In a transport robot's side bay, a 24 V converter, a contactor and a 170 x 80 mm power board need one common mount on the outside of a 5 mm steel side plate. Positions are x from the drive axle and z from the floor. The side plate has a window from x 72 to 243 and z 117 to 197, and a cable grommet 49 mm across at (230, 60) that must stay free. The converter's M4 screws are at (67, 76) and (141, 76), the contactor's at (153, 76) and (199, 76). The board stands on M3 posts at (78, 123), (78, 193), (238, 123), (238, 193) and (150, 158). Together they weigh under 1 kg. There's room from x 50 to 265 and z 32 to 212. Yearly need: 400.

The board sits right over the side plate's window, so its posts need metal that the chassis doesn't have there. A flat plate bridges the opening and carries all three units.

It's 5 mm 6061-T6, laser cut, drilled in a jig and anodised. That thickness has room for seven turns of M4 thread, so no nuts are needed behind.

The outline is 194 x 171 mm with one corner cut away at x 205 and z 86, which leaves the grommet free.

Four M4 countersunk screws hold it, placed round the window where the side plate is solid. Their heads are 2.5 mm deep and sink flush, since the converter's foot laps over one of them. So the plate goes on first, and the units after it.

The part in CadQuery (millimetres):

```python
"""Power plate. x runs from the drive axle and y up from the floor; z = 0 is the outer face, with the countersinks, and z = 5 lies on the side plate."""

import cadquery as cq

CONVERTER_BOX = (84, 56, 32)
CONVERTER_AT = (104, 76)
CONTACTOR_BOX = (56, 40, 44)
CONTACTOR_AT = (176, 76)
EAR_IN = 5
POWER_BOARD_AT = (158, 158)
POWER_BOARD_HOLES = [(-80, -35), (-80, 35), (80, -35), (80, 35), (8, 0)]  # the last post backs the fuses
MOUNT_T, MOUNT_PLAN = 5, [(58, 38), (205, 38), (205, 86), (252, 86), (252, 209), (58, 209)]
MOUNT_R = 4
MOUNT_SCREWS = [(66, 46), (184, 46), (66, 201), (244, 110)]
CLEAR = {3: 3.4, 4: 4.5, 5: 5.5, 6: 6.6, 8: 9, 10: 11}
SUNK = 2.24  # head of an ISO 10642 screw, in diameters


def ears(box, x=0, y=0):
    """The fixing holes of a cased module."""
    return [(x + s * (box[0] / 2 - EAR_IN), y) for s in (-1, 1)]


def board_screws():
    return [(POWER_BOARD_AT[0] - u, POWER_BOARD_AT[1] + v) for u, v in POWER_BOARD_HOLES]


POWER_SCREWS = ears(CONVERTER_BOX, *CONVERTER_AT) + ears(CONTACTOR_BOX, *CONTACTOR_AT)
threads = {4: POWER_SCREWS, 3: board_screws()}

plate = cq.Workplane("XY").polyline(MOUNT_PLAN).close().extrude(MOUNT_T).edges("|Z").fillet(MOUNT_R)

# Clearance holes, countersunk for ISO 10642; y points down when seen from the outer face.
outer = cq.Workplane("XY").workplane(invert=True)
plate = (
    plate.copyWorkplane(outer)
    .pushPoints([(x, -y) for x, y in MOUNT_SCREWS])
    .cskHole(CLEAR[4], SUNK * 4, 90)
)

for size, points in threads.items():
    plate = plate.faces(">Z").workplane(origin=(0, 0, 0)).pushPoints(points).hole(size)

result = plate
```
